This part joins a landing leg to the frame rail of a 150 kg spraying drone. I describe the rear left one; the same part, turned round, serves the front right.

Take as datum the point where the leg's axis meets the rail's flat underside. The leg runs down from there, raked 16 degrees aft in a plane that splays 8.7 degrees outboard. It is a 28 mm round tube that starts 12 mm down the axis. An M6 bolt crosses it 42 mm down, running inboard to outboard.

The rail is 30 mm wide, with its centreline 10 mm inboard of the datum. It has M6 threads on that line, 45 mm aft and 30 mm forward. At the rear corners an arm's hinge fork, cast and painted, stands against the rail's outboard side, with its underside level with the rail's.

A hard landing pushes up with 1.1 kN at the ground and brings about 110 N m to the joint. Expect mud, fertiliser and hosing. We need 6,000 a year.

Two angles at once make this awkward to cut from bar or weld, and 6,000 a year, with as many for the other two corners, pays for a die. So it is cast in A380 and powder-coated, and the odd angles cost nothing after the tool.

A 6 mm flange lies flat on the rail and takes the two M6 screws. From it a round boss runs down the leg's axis to 62 mm. The tube enters for 50 mm, which spreads the bending over a long seat. The wall is about 3.6 mm at the mouth and thickens upward with the draft.

The core leaves the bore undersize. It is then bored to 28.2 mm, because a drafted hole would hold the tube only at its end. Flats on both sides, 38 mm apart at the bolt, give its head and nut a square seat. A chamfer at the mouth guides the tube in.

The flange reaches 17 mm past the rail's outboard side, where a level top would have no gap to the fork above it at the rear. A fork that sits slightly low, even by its paint, would hold the flange off the rail. So the flange's top face steps down by 1 mm from 4 mm outboard of the datum to its outer edge, and is 5 mm thick there. The step's side slopes by 18 degrees, as the flange's edges do, because the die opens along the leg's axis and an upright step would catch in it.

CAD program (FreeCAD, mm):

```python
"""Leg socket B."""

import math

import FreeCAD as App
import Part
from FreeCAD import Vector

X, Y, Z = Vector(1, 0, 0), Vector(0, 1, 0), Vector(0, 0, 1)
RAIL_X = 175
RAIL_Z = 544
RAIL_H = 80
RAIL_LOW = RAIL_Z - RAIL_H / 2
SKID_D = 28
SKID_X = 260
SPLAY = 8.7
RAKE = 16
LEG_RISE = (RAIL_LOW - SKID_D / 2) / math.cos(math.radians(SPLAY))
LEG_SHORT, LEG_BOLT, LEG_SOCKET_L = 12, 42, 62
LEG_SCREWS = (-45, 30)


def level(z):
    return App.Placement(Vector(0, 0, z), App.Rotation())


def inset(corners, wall):
    """The corners (x, y[, radius]) of an outline, moved inward by wall."""
    spots = [Vector(p[0], p[1], 0) for p in corners]
    moved = []
    for i, corner in enumerate(corners):
        before = (spots[i] - spots[i - 1]).normalize()
        after = (spots[(i + 1) % len(spots)] - spots[i]).normalize()
        spot = spots[i] + Z.cross(before + after) * (wall / (1 + before.dot(after)))
        moved.append((spot.x, spot.y, *[r - wall for r in corner[2:]]))
    return moved


def outline(corners, plane):
    """A polygon; a third number rounds that corner."""
    spots = [Vector(p[0], p[1], 0) for p in corners]
    bends = []
    for i, (spot, corner) in enumerate(zip(spots, corners)):
        if len(corner) > 2:
            back = (spots[i - 1] - spot).normalize()
            ahead = (spots[(i + 1) % len(spots)] - spot).normalize()
            half, radius = back.getAngle(ahead) / 2, corner[2]
            middle = (back + ahead).normalize()
            bends.append([
                spot + back * (radius / math.tan(half)),
                spot + middle * (radius / math.sin(half) - radius),
                spot + ahead * (radius / math.tan(half)),
            ])
        else:
            bends.append([spot])
    edges = []
    for last, bend in zip(bends, bends[1:] + bends[:1]):
        edges.append(Part.LineSegment(last[-1], bend[0]).toShape())
        if len(bend) > 1:
            edges.append(Part.Arc(*bend).toShape())
    wire = Part.Wire(edges)
    wire.Placement = plane
    return wire


def peg(at, along, d, length, draft=0):
    """A round boss or core pin, d across at its foot."""
    if draft:
        return Part.makeCone(d / 2, d / 2 - length * math.tan(math.radians(draft)), length, at, along)
    return Part.makeCylinder(d / 2, length, at, along)


def tapered(corners, plane, height, draft):
    """An outline drawn up from its plane (down, if height is negative) with draft."""
    end = inset(corners, abs(height) * math.tan(math.radians(draft)))
    return Part.makeLoft([outline(corners, plane), outline(end, plane * level(height))], True, True)


def box(x0, x1, y0, y1, radius=0):
    """The corners of a rectangle."""
    return [(x, y, *[radius] * bool(radius)) for x, y in ((x0, y0), (x1, y0), (x1, y1), (x0, y1))]


def bore(at, along, d, depth):
    return peg(at - along * 0.5, along, d, depth + 0.5)


def leg_place():
    """Where a leg's axis meets the rail; z runs down the leg and x outward."""
    splay, rake = math.radians(SPLAY), math.radians(RAKE)
    up = Vector(-math.sin(splay), 0, math.cos(splay))
    outward = Y.cross(up)
    down = up * -math.cos(rake) - Y * math.sin(rake)
    top = Vector(SKID_X, 0, SKID_D / 2) + up * LEG_RISE
    return App.Placement(top, App.Rotation(outward, down.cross(outward), down, "ZXY"))


RAIL_IN_LEG = leg_place().inverse() * App.Placement(Vector(RAIL_X, 0, RAIL_LOW), App.Rotation())
LEG_FLANGE, LEG_PAD = 6, 19

# For the front left and rear right legs; z runs down the leg.
rail = RAIL_IN_LEG
socket = peg(Vector(0, 0, -10), Z, 37.5, LEG_SOCKET_L + 10, 0.8)
pad = tapered(box(-LEG_PAD - 0.72, LEG_PAD + 0.72, -7.5, 7.5, 1.5), level(-10), LEG_SOCKET_L + 4, 0.8)
socket = socket.fuse(pad).removeSplitter()

below_rail = Part.makeBox(300, 300, 150, Vector(-150, -150, -150))
socket = socket.common(below_rail.transformed(rail.toMatrix()))

flange = tapered(
    [(-13, -55, 8), (13, -55, 8), (32, -14, 12), (32, 14, 12), (13, 40, 8), (-13, 40, 8)],
    rail, -LEG_FLANGE, 18)
socket = socket.fuse(flange).removeSplitter()
socket = socket.cut(tapered(box(14, 40, -60, 60), rail, -1, 18))  # keeps the flange clear of the hinge fork beside the rail

socket = socket.cut(peg(Vector(0, 0, LEG_SOCKET_L), -Z, SKID_D - 0.6, LEG_SOCKET_L - LEG_SHORT - 0.4, 1.3))
socket = socket.cut(peg(Vector(0, 0, LEG_SHORT + 1), -Z, 23, 25, 2.5))
socket = socket.cut(peg(Vector(0, 0, LEG_SHORT), Z, SKID_D + 0.2, LEG_SOCKET_L))
socket = socket.cut(peg(Vector(0, 0, LEG_SOCKET_L), -Z, SKID_D + 1.2, 2, 45))

socket = socket.cut(bore(Vector(LEG_PAD, 0, LEG_BOLT), -X, 6.2, 2 * LEG_PAD + 1))
for y in LEG_SCREWS:
    socket = socket.cut(bore(rail.multVec(Vector(0, y, 0)), rail.Rotation.multVec(-Z), 6.6, LEG_FLANGE + 1))
socket = socket.removeSplitter()

result = socket.mirror(Vector(0, 0, 0), Y)
Part.show(result)
```
